- First gear of a toy-sized gearmotor: takes the motor's turning to a crown gear at right angles.
- Datum: tip of the motor shaft, distances measured back toward the motor.
- Shaft: 2.0 mm, knurled, 9.5 mm out of the motor; the motor's nose begins at 7.9.
- Crown gear: 26 face teeth, module 0.5, lying between 1.35 and 2.35 behind the tip. Their tips are 1.72 from the shaft's axis, their gap floors 2.85. The crown must turn 3.25 times slower.
- Another gear's face passes 3.3 from the shaft's axis.
- The crown's own hub teeth turn 1.9 mm beyond the tip.
- Up to 5 N mm when stalled, 9,500 rpm when free; little grease.
- Must go on at a bench by hand press, always to the same depth. 40,000 a year.

A ratio of 3.25 on 26 crown teeth means eight teeth. So few would be undercut, so the profile is shifted outward by half a module. The tips then reach radius 2.68, which leaves 0.17 mm to the crown's gap floors and 0.6 mm to the gear passing above.

Acetal runs quietly with little grease and moulds to this size. At stall the teeth carry 5 / 2 = 2.5 N.

The bore is blind, and its floor meets the shaft's tip, so every pinion stops at the same depth without a gauge. The fit is only 0.02 mm tight, because the knurl carries the torque and just 0.6 mm of wall is left under the teeth. A collar 4.4 mm across and 2 mm long behind the teeth stiffens the mouth, and a 0.3 mm chamfer starts the shaft. The teeth are 4 mm long, well past the crown's 1 mm on both sides.

The part in build123d (millimetres):

```python
"""Motor pinion. Pressed on until the shaft's tip meets the closed end. The knurl carries the torque, so the fit is light."""

from math import acos, cos, pi, radians, sin, tan
from build123d import *

FOOT = (Align.CENTER, Align.CENTER, Align.MIN)
LEAD_IN = 0.3
KNURL_FIT = 0.02
MOTOR_SHAFT_D = 2
MODULE, PRESSURE_ANGLE, THINNING = 0.5, 20, 0.06
PINION_TEETH = 8
FAST_SHIFT = 0.5
MOTOR_FORM = (0.85, 1.35)
PINION_Z = (-0.8, 3.2, 5.2)  # closed end, collar, back, from the shaft's tip


def polar(r, angle):
    return r * cos(angle), r * sin(angle)


def gear_radii(teeth, shift, form):
    """Base, root and tip circle."""
    pitch_r, (addendum, dedendum) = MODULE * teeth / 2, form
    return pitch_r * cos(radians(PRESSURE_ANGLE)), pitch_r + MODULE * (shift - dedendum), pitch_r + MODULE * (shift + addendum)


def tooth_angle(teeth, shift, r):
    """Half the angle that an involute tooth spans at radius r."""
    pitch_r, pressure = MODULE * teeth / 2, radians(PRESSURE_ANGLE)
    thickness, roll = MODULE * (pi / 2 + 2 * shift * tan(pressure)) - THINNING, acos(min(pitch_r * cos(pressure) / r, 1))
    return thickness / (2 * pitch_r) + tan(pressure) - pressure - tan(roll) + roll


def spur_outline(teeth, shift, form, gap_first=False):
    """Involute teeth about the origin; a tooth, or else a gap, faces +x."""
    base_r, root_r, tip_r = gear_radii(teeth, shift, form)
    foot_r = max(base_r, root_r)

    def half_angle(r):
        return tooth_angle(teeth, shift, r)

    with BuildSketch() as tooth:
        with BuildLine():
            for side in (-1, 1):
                ThreePointArc([polar(r, side * half_angle(r)) for r in (foot_r, (foot_r + tip_r) / 2, tip_r)])
            RadiusArc(polar(tip_r, half_angle(tip_r)), polar(tip_r, -half_angle(tip_r)), tip_r)
            Polyline([polar(r, side * half_angle(foot_r)) for r, side in ((foot_r, -1), (root_r - 0.2, -1), (root_r - 0.2, 1), (foot_r, 1))])
        make_face()
    with BuildSketch() as sketch:
        Circle(root_r)
        with PolarLocations(0, teeth, start_angle=180 / teeth * gap_first):
            add(tooth.sketch)
    return sketch.sketch


def level(z):
    return Plane.XY.offset(z)


def lead_in(d, z, inward, size=LEAD_IN):
    """The chamfer at the mouth of a bore, which runs up (1) or down (-1) from z."""
    with BuildPart() as cone:
        with Locations(Plane((0, 0, z), z_dir=(0, 0, inward))):
            Cone(d / 2 + size, d / 2 - size, 2 * size, align=FOOT)
    return cone.part


(end, collar, back), bore = PINION_Z, MOTOR_SHAFT_D - KNURL_FIT
mouth = lead_in(bore, back, -1)
with BuildPart() as pinion:
    extrude(level(end) * spur_outline(PINION_TEETH, FAST_SHIFT, MOTOR_FORM), amount=collar - end)
    with Locations((0, 0, collar)):
        Cylinder(MOTOR_SHAFT_D / 2 + 1.2, back - collar, align=FOOT)
    Cylinder(bore / 2, back, align=FOOT, mode=Mode.SUBTRACT)
    add(mouth, mode=Mode.SUBTRACT)

result = pinion.part
```
